A stainless M12 screw spreads two cranks that clamp a hose, and this nut lets the screw swing as they turn. It sits between two aluminium crank plates, each 6 mm thick with a 14 mm hole, whose inner faces are 50.2 mm apart. The screw's axis crosses the line of these holes at right angles, 22 mm from the upper plate's inner face. The screw works against 1,500 N. It is tightened until a washer on its tip, 17 mm in diameter, meets the nut squarely and ends the travel, so that the clamping force repeats. It is turned by hand at every hose change, in spray. The yearly need is 25.

Stainless on stainless tends to seize in a loaded thread, so the nut is phosphor bronze. Nickel plating keeps bare bronze off the aluminium plates in the wet.

The piece is turned as a 25 mm barrel, 50 mm long, with a journal at each end, 13.95 mm in diameter and as long as the plate is thick. The journal nearer the screw carries about 830 N on 14 x 6 mm, about 10 MPa, which is light for bronze that only swings.

The M12 thread goes across the barrel, off its middle as the cranks ask. A washer would touch the round barrel along a line only, so the tip's side has a spot face, 18 mm wide and 2.5 mm deep. Thread and spot face are cut in one set-up, which keeps the stop square to the screw. That leaves 22.5 mm of thread, nearly two diameters.

The model, in CadQuery:

```python
"""Trunnion nut."""

import cadquery as cq

CRANK_T, CRANK_HIGH, CRANK_PLAY = 6, 22, 0.2
CRANK_LOW = -(CRANK_HIGH + CRANK_T + CRANK_PLAY)
TRUNNION_D = 25
TRUNNION_PIN = 14
NUT_SEAT = (18, 2.5)
M12 = (12, 1.75)

r, pin, low, high = TRUNNION_D / 2, TRUNNION_PIN / 2 - 0.025, CRANK_LOW + 0.1, CRANK_HIGH - 0.1

block = (
    cq.Workplane("XZ")
    .polyline([
        (0, low - CRANK_T),
        (pin - 0.5, low - CRANK_T),
        (pin, low - CRANK_T + 0.5),
        (pin, low),
        (r, low),
        (r, high),
        (pin, high),
        (pin, high + CRANK_T - 0.5),
        (pin - 0.5, high + CRANK_T),
        (0, high + CRANK_T),
    ])
    .close()
    .revolve(360, (0, 0, 0), (0, 1, 0))
    .copyWorkplane(cq.Workplane("XZ", origin=(0, -r, 0)))
    .cboreHole(M12[0], *NUT_SEAT)
)

result = block
```
